A drone's battery drops into a bay, and this catch, worked by a gloved hand, keeps it there; 50 are needed a year, for use in mud and rain. It turns a quarter turn on a 6 mm shoulder screw, 8 mm long, standing on a flat cover, with a rubber ring under the head that needs 1.6 mm. From that pivot, x right as one looks aft and y aft, the battery's rim begins at y = −14 mm, flush with the cover, and may push up with 64 N; a sprung 6 mm ball stands 1 mm proud at x = 13, y = 0 to mark both end positions, and two stops have faces at x = −8, from 5 to 12 mm fore and aft of the pivot.

One flat button does the locking, the stopping and the clicking. When shut, its arm reaches 30 mm forward and covers 16 mm of the rim. Turned a quarter, it lies no further forward than 8 mm, and the battery passes.

It is 6.4 mm thick, which leaves the 1.6 mm for the rubber ring. A second, shorter arm at right angles gives the left flank a face for each stop. A sector of 21 mm radius joins the arms, so the ball always runs under solid material. Two dimples, 4.5 mm wide and 13 mm from the pivot, catch it at the ends.

A rib 4 mm thick and 9 mm high gives a gloved finger its hold. Sintered PA12 suits 50 a year and forms all this in one piece. With 64 N at 22 mm, the section through the pivot, less its hole and the dimple beside it, sees about 10.5 MPa.

The part in FreeCAD (millimetres):

```python
"""Battery latch. A turn button that lies over the battery's rim. A ball clicks into it at each end of its quarter turn."""

import math
import FreeCAD as App
import Part
from FreeCAD import Vector

BUTTON_REACH = 22
BUTTON_R = 8
BUTTON_T = 6.4
BUTTON_PIN = (6, 8)
BUTTON_OPEN = 90
DETENT_X = 13
DETENT_DIMPLE = 4.5


def sin(degrees):
    return math.sin(math.radians(degrees))


def cos(degrees):
    return math.cos(math.radians(degrees))


def about(middle, size):
    return middle - size / 2, middle + size / 2


def block(x, y, z, radius):
    """A box over three ranges, with rounded upright edges."""
    box = Part.makeBox(x[1] - x[0], y[1] - y[0], z[1] - z[0], Vector(x[0], y[0], z[0]))
    upright = [e for e in box.Edges if e.BoundBox.ZLength > (z[1] - z[0]) / 2]
    return box.makeFillet(radius, upright)


def posts(d, centres, z, length):
    """Round bosses or holes, upright from the height z."""
    return [Part.makeCylinder(d / 2, length, Vector(x, y, z)) for x, y in centres]


dimples = [(DETENT_X * cos(t), -DETENT_X * sin(t)) for t in (0, BUTTON_OPEN)]

# The sector's rim runs from the tip of the short arm to the side of the long arm.
rim_r = DETENT_X + BUTTON_R
rim_y = -math.sqrt(rim_r**2 - BUTTON_R**2)
rim_mid = math.atan2(rim_y, BUTTON_R) / 2

p1 = Vector(0, BUTTON_R, 0)
p2 = Vector(DETENT_X, BUTTON_R, 0)
p3 = Vector(rim_r, 0, 0)
p4 = Vector(BUTTON_R, rim_y, 0)
p5 = Vector(BUTTON_R, -BUTTON_REACH, 0)
p6 = Vector(-BUTTON_R, -BUTTON_REACH, 0)
p7 = Vector(-BUTTON_R, 0, 0)

profile = Part.Wire([
    Part.LineSegment(p1, p2).toShape(),
    Part.Arc(p2, Vector(DETENT_X + BUTTON_R * cos(45), BUTTON_R * sin(45), 0), p3).toShape(),
    Part.Arc(p3, Vector(rim_r * math.cos(rim_mid), rim_r * math.sin(rim_mid), 0), p4).toShape(),
    Part.LineSegment(p4, p5).toShape(),
    Part.Arc(p5, Vector(0, -BUTTON_REACH - BUTTON_R, 0), p6).toShape(),
    Part.LineSegment(p6, p7).toShape(),
    Part.Arc(p7, Vector(-BUTTON_R * cos(45), BUTTON_R * sin(45), 0), p1).toShape(),
])

part = Part.Face(profile).extrude(Vector(0, 0, BUTTON_T))
part = part.fuse(block(about(0, 4), (-BUTTON_REACH - 5, -BUTTON_R - 1), (0, BUTTON_T + 9), 1.5))
part = part.removeSplitter()
part = part.cut(posts(BUTTON_PIN[0] + 0.3, [(0, 0)], 0, BUTTON_T))
part = part.cut(posts(DETENT_DIMPLE, dimples, 0, 2))

result = part
Part.show(result)
```
